Two ankle servos push against this plate, which closes both legs of a 230 g robot from behind. Each can stall at 0.18 N·m. Yearly need: 200.

Datum: the legs' rear face, at the height of the body's underside, in the middle; x across, z up, y rearward.

- Servo horns: one on each ankle axis, x ±25, z −33.9. Hub 7 mm; one arm reaching 16 mm, tapering from 5.8 to 4, 1.6 thick, leaning 17° from upright toward the middle. Each horn's rear face lies at y 1.6. An M2 × 8 screw comes from behind, and its thread in the servo begins at y −1.1.
- Leg frame: 1.6 mm pilot holes, 8 deep, at x ±3.8, z −9; 3.4 mm holes, 3.5 deep, at x ±12, z −3.
- Body floor: 2 mm thick, with slots 8.4 wide at x ±18, open to the rear.
- Skid bars pass below; their nearest corner comes to 14.5 inward and 4.2 above the axis.

Ankles must come out for repair.

Torque has to pass from horn to plate without slip. Each horn lies in a pocket of its own shape, 1.6 mm deep with 0.1 mm of play. At stall the arm presses on the pocket's flank with about 0.18 N·m / 12 mm = 15 N, little for PLA. A plate 3.4 mm thick leaves 1.8 mm behind the horn for the screw to clamp, and an 8 mm screw still gets over 3 mm of thread.

Two printed pegs, 3 mm across, place the plate on the frame, and two screws through 2.4 mm holes hold it. Tongues 8 mm wide and 1.8 high stand in the floor's slots. They slide out to the rear, so the plate comes off with both ankles while the body stays on.

The outline tapers to a 12.6 mm round at each axis, with an open arch between, so the skid bars pass about 3 mm clear.

Printed flat with pockets and pegs up, it needs no support and its layers lie in the plane of the torque.

The part in CadQuery (millimetres):

```python
"""Leg back plate. The rear cheek of both legs. It lies flat, its inner face up at z = 0."""

import math
import cadquery as cq

ANKLE_X, ANKLE_Z = 25, 18.5  # the ankle axes run fore and aft
KEY_PLAY = 0.1
LEAD_IN = 0.4
CLEAR = 2.4
FLOOR = 2
BASE_Z = 52.4
BACK_T = 3.4
BOSS_D = 12.6
ARCH_X, ARCH_Z, WAIST_X, WAIST_Z = 3, 38.6, 26.7, 45
DECK_X, DECK_T = 28, 2
BACK_SCREW_X, BACK_SCREW_Z, PEG_X, PEG_Z, PEG_D = 3.8, 43.4, 12, 49.4, 3
TONGUE_X, TONGUE_W = 18, 8  # the back plate's tongues in the floor
HORN_LEAN = 17  # of the ankle horn toward the middle
HORN_HUB = 7
HORN_REACH, HORN_ROOT, HORN_TIP, HORN_T = 16, 5.8, 4, 1.6


def horn_outline(grow, z):
    """A servo horn's hub and its tapered arm along +x, at height z."""
    tip = HORN_REACH - HORN_TIP / 2
    hub_r, root_r, tip_r = HORN_HUB / 2 + grow, HORN_ROOT / 2 + grow, HORN_TIP / 2 + grow
    # the arm's edge leaves the hub at x, y
    taper = math.atan2(root_r - tip_r, tip)
    angle = math.pi / 2 - taper - math.acos(root_r * math.cos(taper) / hub_r)
    x, y = hub_r * math.cos(angle), hub_r * math.sin(angle)
    return (
        cq.Workplane("XY", origin=(0, 0, z))
        .moveTo(x, -y)
        .lineTo(tip, -tip_r)
        .threePointArc((tip + tip_r, 0), (tip, tip_r))
        .lineTo(x, y)
        .threePointArc((-hub_r, 0), (x, -y))
        .close()
        .val()
    )


def horn_pocket(play):
    """The pocket for a horn's arm under z = 0, with a lead-in."""
    outlines = [horn_outline(grow, z) for grow, z in ((play + 0.3, 0), (play, -0.3), (play, -HORN_T))]
    return cq.Solid.makeLoft(outlines, True)


def boss_touch(x, z, turn):
    """The point where a leg's edge, coming from x, z, touches the round boss."""
    dx, dz = x - ANKLE_X, z - ANKLE_Z
    angle = math.atan2(dz, dx) + turn * math.acos(BOSS_D / 2 / math.hypot(dx, dz))
    return ANKLE_X + math.cos(angle) * BOSS_D / 2, ANKLE_Z + math.sin(angle) * BOSS_D / 2


# One leg with half the arch, seen from the front; the origin is on the base's underside.
front = cq.Workplane("XY", origin=(0, -BASE_Z, 0))
plate = (
    front.moveTo(0, ARCH_Z)
    .lineTo(ARCH_X, ARCH_Z)
    .lineTo(*boss_touch(ARCH_X, ARCH_Z, 1))
    .threePointArc((ANKLE_X, ANKLE_Z - BOSS_D / 2), boss_touch(WAIST_X, WAIST_Z, -1))
    .lineTo(WAIST_X, WAIST_Z)
    .lineTo(DECK_X, BASE_Z - DECK_T)
    .lineTo(DECK_X, BASE_Z)
    .lineTo(TONGUE_X + TONGUE_W / 2, BASE_Z)
    .lineTo(TONGUE_X + TONGUE_W / 2, BASE_Z + FLOOR - 0.8)
    .lineTo(TONGUE_X + TONGUE_W / 2 - 0.6, BASE_Z + FLOOR - 0.2)
    .lineTo(TONGUE_X + 0.6 - TONGUE_W / 2, BASE_Z + FLOOR - 0.2)
    .lineTo(TONGUE_X - TONGUE_W / 2, BASE_Z + FLOOR - 0.8)
    .lineTo(TONGUE_X - TONGUE_W / 2, BASE_Z)
    .lineTo(0, BASE_Z)
    .close()
    .extrude(-BACK_T)
)

peg = front.moveTo(PEG_X, PEG_Z).circle(PEG_D / 2).extrude(PEG_D).faces(">Z").edges().chamfer(LEAD_IN)
plate = plate.union(peg)

# each ankle horn lies keyed in a pocket
axis = cq.Location(cq.Vector(ANKLE_X, ANKLE_Z - BASE_Z, 0), cq.Vector(0, 0, 1), 90 + HORN_LEAN)
plate = plate.cut(cq.Workplane(obj=horn_pocket(KEY_PLAY).moved(axis)))
screws = front.pushPoints([(ANKLE_X, ANKLE_Z), (BACK_SCREW_X, BACK_SCREW_Z)]).circle(CLEAR / 2).extrude(-BACK_T)
plate = plate.cut(screws)

result = plate.mirror("YZ", union=True)
```
